A plated steel spring clip, 20 mm wide, grips the edge of a 2 mm acrylic plate and serves as a hinge in a small indoor robot. Design the layer that keeps it from slipping; plate and layers together must pass through the clip's opening of 4 mm. Measured inward from the edge and along it from the clip's middle, the clip's lips press down as far as 10.5 mm in, and its back sits in a notch 20.6 mm wide and 0.6 mm deep. On the top face a 7 mm washer is centred at (15.6, 17). On the underside a bracket's foot, 10 mm wide and centred at 17, ends 11.1 mm in with corners of 2 mm radius. Thirty are needed a year.

Grip calls for something soft, so this is 0.3 mm self-adhesive rubber, laser-cut flat and folded round the edge. Plate and both layers come to 2.6 mm.

The fold is 27 mm wide. A window 20.6 mm wide, cut back 1 mm from the edge, leaves the notch free, so the clip's back stops on the plate and not on rubber. A 3.2 mm strip at each side still joins the two flaps.

The top flap runs 15 mm in. The lower one stops at 11.4 mm, 0.9 mm past the lip, because the bracket's foot is close. Corners of 2 mm radius keep the tape about 0.5 mm from both foot and washer. The lower flap is slit along its middle, 1.5 mm wide.

The part in FreeCAD (millimetres):

```python
"""Clip tape. Folded round the plate's edge, which lies at x = 0; z = 0 is the plate's top face."""

import math

import FreeCAD as App
import Part
from FreeCAD import Vector

PLATE_T = 2
TAPE_T, TAPE_W, TAPE_TOP, TAPE_UNDER, TAPE_BEND, TAPE_CORNER = 0.3, 27, 15, 11.4, 0.3, 2
CLIP_H = 8
SEAT_W = 20.6
TAPE_WINDOW, TAPE_SLIT = 1, 1.5  # the tape is cut back from the edge where the clip's back passes, and its lower flap is slit

under = -PLATE_T - TAPE_T / 2
outer = TAPE_BEND + TAPE_T
upper_z, lower_z = -TAPE_BEND, -PLATE_T + TAPE_BEND  # centres of the two bends


def point(x, z):
    return Vector(x, -TAPE_W / 2, z)


def line(a, b):
    return Part.LineSegment(point(*a), point(*b)).toShape()


def bend(radius, z, side):
    """Quarter bend about (0, z), from the flap to the web; side is 1 for the upper bend, -1 for the lower."""
    d = radius * math.sqrt(0.5)
    return Part.Arc(point(0, z + side * radius), point(d, z + side * d), point(radius, z)).toShape()


profile = Part.Wire([
    line((-TAPE_TOP, TAPE_T), (0, TAPE_T)),
    bend(outer, upper_z, 1),
    line((outer, upper_z), (outer, lower_z)),
    bend(outer, lower_z, -1),
    line((0, -PLATE_T - TAPE_T), (-TAPE_UNDER, -PLATE_T - TAPE_T)),
    line((-TAPE_UNDER, -PLATE_T - TAPE_T), (-TAPE_UNDER, -PLATE_T)),
    line((-TAPE_UNDER, -PLATE_T), (0, -PLATE_T)),
    bend(TAPE_BEND, lower_z, -1),
    line((TAPE_BEND, lower_z), (TAPE_BEND, upper_z)),
    bend(TAPE_BEND, upper_z, 1),
    line((0, 0), (-TAPE_TOP, 0)),
    line((-TAPE_TOP, 0), (-TAPE_TOP, TAPE_T)),
])
tape = Part.Face(profile).extrude(Vector(0, TAPE_W, 0))

# the short upright edges at the ends of both flaps
ends = [e for e in tape.Edges if e.CenterOfMass.x < -TAPE_UNDER + 0.01 and e.Length < 2 * TAPE_T]
tape = tape.makeFillet(TAPE_CORNER, ends)

window = Part.makeBox(2 * TAPE_WINDOW, SEAT_W, CLIP_H, Vector(-TAPE_WINDOW, -SEAT_W / 2, -CLIP_H / 2))
slit = Part.makeBox(2 * TAPE_TOP, TAPE_SLIT, PLATE_T, Vector(-TAPE_TOP, -TAPE_SLIT / 2, under - PLATE_T / 2))
tape = tape.cut(window).cut(slit).removeSplitter()

result = tape
Part.show(result)
```
